A 70 g distance sensor is bolted to the flat side of a robot's gripper by two M3 screws, 12 mm apart on a level line, and this piece lies between the two. Taken from the front screw, the sensor's case reaches 18 mm forward, 33 mm back, 21 mm down and 20 mm up, and its lead enters the gripper through a 10 mm hole, 9 mm back and 32 mm up, in a wall 9 mm thick. The lead must be protected there by a push-in grommet made for an 8 mm hole in a 2 mm wall; the gripper moves all day indoors, and the need is 100 a year.

The grommet can't grip a 9 mm wall, so the piece has to offer it a thin one. A flat plate of 2 mm 5052, cut by laser, does that and needs no fold. Its 8 mm hole lies over the gripper's 10 mm one, which leaves room behind for the grommet's sleeve.

The plate is 36 x 62 mm. It reaches 18 mm forward of the front screw, level with the sensor's front, and 43 mm up, which leaves 7 mm of metal above the grommet's hole. Its corners are rounded to 5 mm.

Two 3.4 mm holes pass the sensor's own screws, so the plate is clamped under the sensor and needs no fixing of its own. The sensor's 0.7 N of weight is nothing to 2 mm of aluminium. The plate is small enough to be tumbled, which takes the burr off every edge before painting.

CAD program (build123d, mm):

```python
"""Sensor plate. The origin is the middle of the robot's tool flange, above the gripper: x points back and z up.
The front screw lies at x = -25, z = -114, and the plate bears on the gripper at y = -40."""

from types import SimpleNamespace as Sizes
from build123d import *

Y = Vector(0, 1, 0)
Z = Vector(0, 0, 1)
CLEAR = {2: 2.4, 2.5: 2.9, 3: 3.4, 4: 4.5, 5: 5.5, 6: 6.6, 8: 9, 10: 11}
BODY_Y = 40
SENSOR_SCREWS = ((-25, -114), (-13, -114))
SENSOR_HOLE = (-16, -82)
LEAD_BUSH = 8
RANGE_SENSOR = Sizes(x=(-43, 8), y=(-BODY_Y - 29, -BODY_Y - 2), z=(-135, -94))


def facing(at, way=Z):
    """The place of a screw or hole at a point of a face that looks along way."""
    return Location(Plane(at, z_dir=way))


def outline(points, plane=Plane.XY):
    """A sketch through corners (u, v) or, rounded, (u, v, radius)."""
    with BuildSketch(plane) as sketch:
        area = sum(a[0] * b[1] - b[0] * a[1] for a, b in zip(points, points[1:] + points[:1]))
        Polygon(*[p[:2] for p in points[:: 1 if area > 0 else -1]], align=None)
        for u, v, radius in (p for p in points if len(p) > 2):
            fillet(sketch.vertices().sort_by_distance((u, v, 0))[0], radius)
    return sketch.sketch


def half_section(points):
    """The half section of a round piece, through corners (diameter, z) or, chamfered, (diameter, z, chamfer)."""
    corners = [Vector(p[0] / 2, p[1]) for p in points]
    line = []
    for k, (p, here) in enumerate(zip(points, corners)):
        neighbours = corners[k - 1], corners[(k + 1) % len(corners)]
        line += [here + (n - here).normalized() * p[2] for n in neighbours] if len(p) > 2 else [here]
    return outline([(p.X, p.Y) for p in line], Plane.XZ)


def block(x, y, z, radius=0, along=Axis.Z, mode=Mode.ADD):
    """A block between the limits x, y and z, with the edges along one axis rounded."""
    (x0, x1), (y0, y1), (z0, z1) = sorted(x), sorted(y), sorted(z)
    solid = Solid.make_box(x1 - x0, y1 - y0, z1 - z0, Plane((x0, y0, z0)))
    add(solid.fillet(radius, solid.edges().filter_by(along)) if radius else solid, mode=mode)


def sink(places, steps):
    """Cuts a round hole with the half section steps, (diameter, depth) from the mouth down, at each place."""
    cutter = Solid.revolve(half_section([(0, -steps[0][1]), *[(d, -z) for d, z in steps], (0, -steps[-1][1])]).face(), 360, Axis.Z)
    add([cutter.moved(p) for p in places], mode=Mode.SUBTRACT)


def drilled(places, diameter, depth, above=0):
    sink(places, [(diameter, -above), (diameter, depth)])


def side_wall_screws(y, spots):
    return [facing((x, y, z), Y if y > 0 else -Y) for x, z in spots]


with BuildPart() as plate:
    block((RANGE_SENSOR.x[0], -7), (-BODY_Y - 2, -BODY_Y), (RANGE_SENSOR.z[0] + 2, RANGE_SENSOR.z[1] + 23), 5, Axis.Y)
    drilled(side_wall_screws(-BODY_Y - 2, SENSOR_SCREWS), CLEAR[3], 2)
    drilled(side_wall_screws(-BODY_Y - 2, [SENSOR_HOLE]), LEAD_BUSH, 2)

result = plate.part
```
